This cowl closes the nose of an unmanned aircraft round its front engine, and comes off forward while the engine stays in place. Spinner, propeller and exhaust pipe are taken off first: the pipe bends out over the cowl's upper edge. Take the crankshaft's axis at the fuselage seam as datum. The fuselage there is 296 mm wide and reaches 149 mm above and 130 mm below. The nose ends 216 mm ahead, where an 88 mm flywheel must pass. The upright cylinder stands 117 mm ahead of the seam. Its air baffle is 160 mm wide, runs from 71 to 171 mm ahead and lies 76 mm above the axis. On each side, M4 threads wait 9 mm ahead of the seam, at 79 mm above and 50 mm below. Expect petrol, oil, engine warmth and a 100 km/h airstream; 20 are needed a year.

Petrol and warmth together decide the material. Polypropylene stands both, and coloured through it needs no paint. I vacuum form it with a 2.3 mm wall, since 20 a year suits one forming tool. The shape narrows steadily from seam to nose, so it draws off the tool.

The cylinder must not stop the cowl from coming off. Its opening is therefore a slot that runs out through the rear edge: 172 mm wide, starting 58 mm above the axis and closed 174 mm ahead of the seam. That leaves 6 mm on each side of the baffle and 3 mm ahead of it. The closed corners have a 22 mm radius, so that no crack starts there. The exhaust pipe, in its heat wrap, passes about 10 mm from the slot's edge, and polypropylene softens from about 100 °C. A ground run at full power, and the standstill after it, must still show that the edge stays cooler; if it doesn't, it needs an aluminium heat shield.

The front is cut open round the crankshaft. Four 4.5 mm holes meet the M4 threads, and the rear edge stops 0.4 mm short of the seam.

The part in CadQuery (millimetres):

```python
"""Front cowl. x runs to the left, y aft and z up; the crankshaft's axis meets the seam at x = 0, y = 362, z = 487."""

import math
import cadquery as cq

SEAM = 0.4  # gap round a hatch, cowl or fairing
HULL = [(140, 44, 446, 532), (146, 60, 434, 545), (160, 86, 417, 562), (200, 120, 393, 588), (270, 141, 372, 614), (362, 148, 357, 636),
        (550, 150, 341, 664), (800, 150, 329, 686), (1100, 150, 322, 687), (1400, 150, 317, 680), (1640, 150, 324, 667),
        (1795, 147, 358, 655), (1885, 143, 388, 649), (1955, 128, 420, 640), (1992, 100, 454, 622), (2010, 64, 486, 600), (2015, 46, 500, 590)]
HULL_FULLNESS, HULL_DRAFT, HULL_WALL = 2.5, 1.6, 2.3
COWL_FRONT = 146
FRONT_SEAM = 362
COWL_SILL = 545
FRONT_OPENING = (86, 188)
COWL_SCREW_Z = (566, 437)
TAB = (36, 10)


def between(rows, at):
    """The sizes at a place between two rows, on curves that never overshoot them."""
    def slope(i, c):
        a, b = ((rows[j + 1][c] - rows[j][c]) / (rows[j + 1][0] - rows[j][0]) for j in (max(i - 1, 0), min(i, len(rows) - 2)))
        return 2 * a * b / (a + b) if a * b > 0 else 0
    k = min(max(sum(r[0] <= at for r in rows) - 1, 0), len(rows) - 2)
    h = rows[k + 1][0] - rows[k][0]
    t = (at - rows[k][0]) / h
    return [(1 + 2 * t) * (1 - t) ** 2 * rows[k][c] + t * (1 - t) ** 2 * h * slope(k, c) + t * t * (3 - 2 * t) * rows[k + 1][c] + t * t * (t - 1) * h * slope(k + 1, c)
            for c in range(1, len(rows[0]))]


def spread(a, b, steps):
    return [a + (b - a) * k / steps for k in range(steps + 1)]


def oval(turn, fullness):
    """A point of a unit superellipse; turn runs from 0 at the top through 1 at the bottom to 2."""
    s, c = math.sin(math.pi * turn), math.cos(math.pi * turn)
    r = (abs(s) ** fullness + abs(c) ** fullness) ** (-1 / fullness)
    return r * s, r * c


def hull(y, turn):
    half, belly, back = between(HULL, y)
    across, up = oval(turn, HULL_FULLNESS)
    return cq.Vector(half * across, y, (belly + back) / 2 + up * ((back - belly) / 2 - abs(half * across) * math.tan(math.radians(HULL_DRAFT))))


def sunk(station, turn, depth):
    """The point that lies depth under the hull's surface, in the plane of its section."""
    point, step = hull(station, turn), 1e-3
    if not depth:
        return point
    top, side, bottom = (hull(station, t) for t in (0, 0.5, 1))
    axis = (side - top).cross(bottom - top).normalized()
    out = axis.cross(hull(station, turn + step) - hull(station, turn - step)).normalized()
    out = out * math.copysign(1, out.dot(point - (top + bottom) * 0.5))
    onward = hull(station + step, turn) - hull(station - step, turn)
    return point - out * (depth * math.hypot(1, onward.dot(out) / onward.dot(axis)))


def ring(station, depth=0, steps=20):
    halves = [[sunk(station, t, depth) for t in spread(a, a + 1, steps)] for a in (0, 1)]
    return cq.Wire.assembleEdges([cq.Edge.makeSpline(points, parameters=list(range(steps + 1))) for points in halves])


def hull_body(front, rear, depth=0, steps=20):
    """The fuselage between two stations, or the room that lies depth under its skin."""
    fine = spread(front, rear, 400)
    run = [0]
    for a, b in zip(fine, fine[1:]):
        run.append(run[-1] + (hull(b, 0.5) - hull(a, 0.5)).Length)
    rows = list(zip(run, fine))
    stations = [between(rows, s)[0] for s in spread(0, run[-1], steps)]
    return cq.Workplane(obj=cq.Solid.makeLoft([ring(y, depth) for y in stations]))


def solve(rising, low, high):
    """Where a rising function passes zero."""
    for _ in range(30):
        low, high = ((low + high) / 2, high) if rising((low + high) / 2) < 0 else (low, (low + high) / 2)
    return low


def turn_at(y, z):
    return solve(lambda turn: z - hull(y, turn).z, 0.01, 0.99)


def resting(station, turn, depth, length, width):
    """The plane of a flat face of that size under the hull's wall: z outward, y along the stations."""
    middle = sunk(station, turn, depth)
    onward = (sunk(station + 0.01, turn, depth) - middle) * (1 / 0.01)
    around = (sunk(station, turn + 1e-4, depth) - middle) * (1 / 1e-4)
    frame = cq.Plane(middle, onward, onward.cross(around))

    def over(a, b):
        u, v = station, turn
        for _ in range(4):
            miss = cq.Vector(a, b, 0) - frame.toLocalCoords(sunk(u, v, depth))
            step = miss.y / around.dot(frame.yDir)
            u, v = u + (miss.x - step * around.dot(frame.xDir)) / onward.Length, v + step
        return sunk(u, v, depth)

    along = (over(length / 2, 0) - over(-length / 2, 0)).normalized()
    out = (over(0, width / 2) - over(0, -width / 2)).cross(along).normalized()
    return cq.Plane(middle, along.cross(out), out)


def cowl_screw(z):
    """The hole for a screw, in the forward half of its tab."""
    tab = resting(FRONT_SEAM, turn_at(FRONT_SEAM, z), HULL_WALL, *TAB)
    return (
        cq.Workplane(tab)
        .workplane(offset=HULL_WALL + 3)
        .center(0, -TAB[0] / 4)
        .circle(4.5 / 2)
        .extrude(-11)
    )


# Seen from above
half, closed = FRONT_OPENING
opening = (
    cq.Workplane("XY", origin=(0, closed, COWL_SILL))
    .box(2 * half, FRONT_SEAM + 30 - closed, 140, centered=(True, False, False))
    .edges("|Z and <Y")
    .fillet(22)
)

room = hull_body(COWL_FRONT - 2, FRONT_SEAM + 10, HULL_WALL, 32)

# Round the crankshaft, so wide that its edge is blunt
mouth = cq.Solid.extrudeLinear(
    ring(COWL_FRONT + 1.2, HULL_WALL).translate(cq.Vector(0, -4, 0)), [], cq.Vector(0, 8, 0)
)

shell = (
    hull_body(COWL_FRONT, FRONT_SEAM - SEAM, 0, 32)
    .cut(room)
    .cut(cq.Workplane(obj=mouth))
    .cut(opening)
)
for z in COWL_SCREW_Z:
    screw = cowl_screw(z)
    shell = shell.cut(screw).cut(screw.mirror("YZ"))

result = shell
```
